Two of these posts stand at the rear corners of a square candle lantern, tie its floor tray to its roof, and hold the edges of two panes set at right angles. From the post's outside corner, each pane's edge lies 10 mm along and its outer face 1.5 mm in; the panes are 2 mm thick, 353 mm high, cut to +-1 mm, and must go in after all soldering and come out again with hand tools. The tray's upstand and the roof's skirt lie against the outer faces over about 9 mm at each end, their inward hems begin 16 mm from the corner, and 358.2 mm is free between floor and roof. Each post carries 20 N in tension outdoors; 800 are needed a year.

The 20 N pull is nothing for a folded angle, about 1 N/mm2, so the glass shapes this part. It is 0.5 mm DC01 sheet, laser-cut and folded on a brake, with the hems closed last. Bare, it would rust outdoors, so the soldered frame is washed, darkened and lacquered before the glass goes in. The length is 357.8 mm, and the legs are 15 mm, 1 mm short of the neighbours' hems.

Each edge is folded back inside as a hem 1.5 mm thick in all. That makes a smooth seat just where the pane's outer face has to lie, and the glass laps it by 5 mm. The hem ends 0.75 mm beyond the pane's edge, which leaves play for glass cut 1 mm over.

From there four tongues, 12 mm wide and 100 mm apart, wrap the pane's edge and reach 3.75 mm over it. They stay open until the glass is in and can be prised back a few times. One leg's tongues sit 8 mm above the even spacing and the other's 8 mm below, so the open tongues pass with 4 mm between them.

CAD program (OpenSCAD, mm):

```openscad
// Post. An angle with both edges hemmed. The origin is the middle of the outside corner.

$fn = 96;
eps = 0.01;

T = 0.5;  // sheet
BEND = 0.5;  // its inside bend radius
TURN = T + BEND;  // outside bend radius
HEM_R = 0.25;  // folded edges
FOLD = T + HEM_R;  // outside radius of a hem
BODY = 138;  // across the posts
POST_LEG = 15;
OUTSIDE = BODY / 2 + T;
OPENING = BODY - 2 * POST_LEG;
FOOT_H = 11;
FLOOR = FOOT_H + T;
GLASS = 2;
PANE_W = 118;
GLASS_PLAY = 0.75;
SEAT_W = (PANE_W - OPENING) / 2 + GLASS_PLAY - FOLD;
TONGUES = 4;  // along each edge of a pane
TONGUE_W = 12;
TONGUE_L = 4.5;
TONGUE_PITCH = 100;
STAGGER = 8;  // the open tongues of a post's two legs pass each other
EAVE = 370;
ROOF_H = 110;
NECK = 34;
RUN = OUTSIDE - NECK / 2;
LEAN = atan(RUN / ROOF_H);
POST_H = EAVE - TURN * tan(LEAN / 2) - FLOOR - BEND;

fold_x = FOLD - POST_LEG;  // where the hem starts
seat_x = fold_x + SEAT_W;  // where the tongues start
seat_y = -2 * FOLD;  // the seat's face towards the glass
glass_y = seat_y - GLASS / 2;  // middle of the glass

// Points of a half circle that starts at angle a and turns by 180 (dir = 1) or -180 (dir = -1)
function half_circle(c, r, a, dir) =
    let (n = $fn / 2)
    [for (i = [0 : n]) c + r * [cos(a + dir * 180 * i / n), sin(a + dir * 180 * i / n)]];

// Section of the front leg with its hem
module front() {
    polygon(concat(
        [[0, 0]],
        half_circle([fold_x, -FOLD], FOLD, 90, 1),
        [[seat_x, seat_y], [seat_x, seat_y + T]],
        half_circle([fold_x, -FOLD], HEM_R, 270, -1),
        [[0, -T]]
    ));
}

// A tongue that wraps a pane's edge
module tongue() {
    linear_extrude(TONGUE_W, center = true)
        polygon(concat(
            [[seat_x - eps, seat_y + T]],
            half_circle([seat_x, glass_y], GLASS / 2 + T, 90, -1),
            [
                [seat_x - TONGUE_L, seat_y - GLASS - T],
                [seat_x - TONGUE_L, seat_y - GLASS]
            ],
            half_circle([seat_x, glass_y], GLASS / 2, -90, 1),
            [[seat_x - eps, seat_y]]
        ));
}

module tongues() {
    for (i = [0 : TONGUES - 1])
        translate([0, 0, STAGGER + (i - (TONGUES - 1) / 2) * TONGUE_PITCH])
            tongue();
}

// Both legs, with the corner rounded inside and outside
module section() {
    difference() {
        union() {
            front();
            mirror([1, -1]) front();
            translate([-TURN, -TURN]) square(TURN);
        }
        translate([-TURN, -TURN]) {
            circle(BEND);
            difference() {
                square(TURN + eps);
                circle(TURN);
            }
        }
    }
}

module post() {
    linear_extrude(POST_H, center = true) section();
    tongues();
    // The side leg is the front leg, turned over about the corner's diagonal
    rotate([180, 0, 90]) tongues();
}

post();
```
